The camera gimbal hangs from a drone on four rubber balls, and this part links those balls to the gimbal's top housing.

With the pan axis as datum, the balls sit at (±33, ±33). Their lower necks are 8 in diameter, with a groove for a part about 1.5 thick. The housing is a drum 33 across that comes through from above. Its flange, 44 across, rests on our top face and has four M2 threads on a 39 circle at 45°. A stop pin, 2 in diameter, comes down through us at (0, -19.5). Two thin safety cords run to the plate above at (19, -19) and (-19, 19).

The gimbal weighs 0.45 kg, and we reckon with 3 g. It should be light and must not flutter. Outdoor use; 500 a year.

Four supports round a drum suggest a cross, and the groove of the balls fixes the thickness. So it is cut by laser from 1.52 mm 5052 sheet, with no bends.

The hub is 44 across, like the flange above it. The flange rests on the plate, so the weight does not hang on the four small screws, which enter from below. The drum's hole is 33.3.

Arms 14 wide run out to the balls and end round, which leaves 3 mm of metal about each 8 mm neck hole. At 3 g each arm carries 3.3 N, 25 mm beyond the flange: 82 N mm on 5.4 mm³, or 15 MPa. Radii of 10 where the arms meet the hub avoid a sharp corner there.

The stop pin passes with 0.2 to spare all round, and two 1.6 holes take the cords.

CAD program (FreeCAD, mm):

```python
"""Lower damper plate."""

from math import sqrt
import FreeCAD as App
import Part
from FreeCAD import Vector

PLATE_T = 1.52
DAMPERS = 66
DAMPER_NECK = 8
DAMPER_EAR = 14
TIES = [(19, -19), (-19, 19)]                       # safety cords between the plates
DRUM_D = 33
FLANGE_D = 44
FLANGE_PCD = 39
M2_CLEAR = 2.4
FILLET_R = 10


def corners(across, along, x=0, y=0):
    return [(x + i * across / 2, y + j * along / 2) for i in (-1, 1) for j in (-1, 1)]


FLANGE_HOLES, PAN_PIN = corners(FLANGE_PCD / sqrt(2), FLANGE_PCD / sqrt(2)), (0, -FLANGE_PCD / 2)
hub_d = FLANGE_D
bore = DRUM_D + 0.3
screw_d = M2_CLEAR
screws = [*FLANGE_HOLES, PAN_PIN]

# One arm along +x: fillet from the hub, side, round ear, side, fillet to the hub
hub_r = hub_d / 2
ear_r = DAMPER_EAR / 2
reach = DAMPERS / sqrt(2)
fillet_y = ear_r + FILLET_R
fillet_x = sqrt((hub_r + FILLET_R) ** 2 - fillet_y ** 2)
center = Vector(fillet_x, fillet_y, 0)
on_hub = center * (hub_r / (hub_r + FILLET_R))
on_side = Vector(fillet_x, ear_r, 0)
middle = center + ((on_hub - center) + (on_side - center)).normalize() * FILLET_R


def below(p):
    return Vector(p.x, -p.y, p.z)


ear = Vector(reach, ear_r, 0)
outline = []
for angle in (45, 135, 225, 315):
    turn = App.Rotation(Vector(0, 0, 1), angle)
    # the hub's arc runs on to the next arm, a quarter turn further
    next_arm = App.Rotation(Vector(0, 0, 1), angle + 90)
    half_way = App.Rotation(Vector(0, 0, 1), angle + 45)

    def at(p):
        return turn.multVec(p)

    outline += [
        Part.Arc(at(below(on_hub)), at(below(middle)), at(below(on_side))).toShape(),
        Part.LineSegment(at(below(on_side)), at(below(ear))).toShape(),
        Part.Arc(at(below(ear)), at(Vector(reach + ear_r, 0, 0)), at(ear)).toShape(),
        Part.LineSegment(at(ear), at(on_side)).toShape(),
        Part.Arc(at(on_side), at(middle), at(on_hub)).toShape(),
        Part.Arc(at(on_hub), half_way.multVec(Vector(hub_r, 0, 0)),
                 next_arm.multVec(below(on_hub))).toShape(),
    ]

plate = Part.Face(Part.Wire(outline)).extrude(Vector(0, 0, PLATE_T))

holes = []
for d, spots in ((bore, [(0, 0)]), (screw_d, screws), (DAMPER_NECK, corners(DAMPERS, DAMPERS)), (1.6, TIES)):
    for x, y in spots:
        holes.append(Part.makeCylinder(d / 2, PLATE_T + 2, Vector(x, y, -1)))

result = plate.cut(holes)
Part.show(result)
```
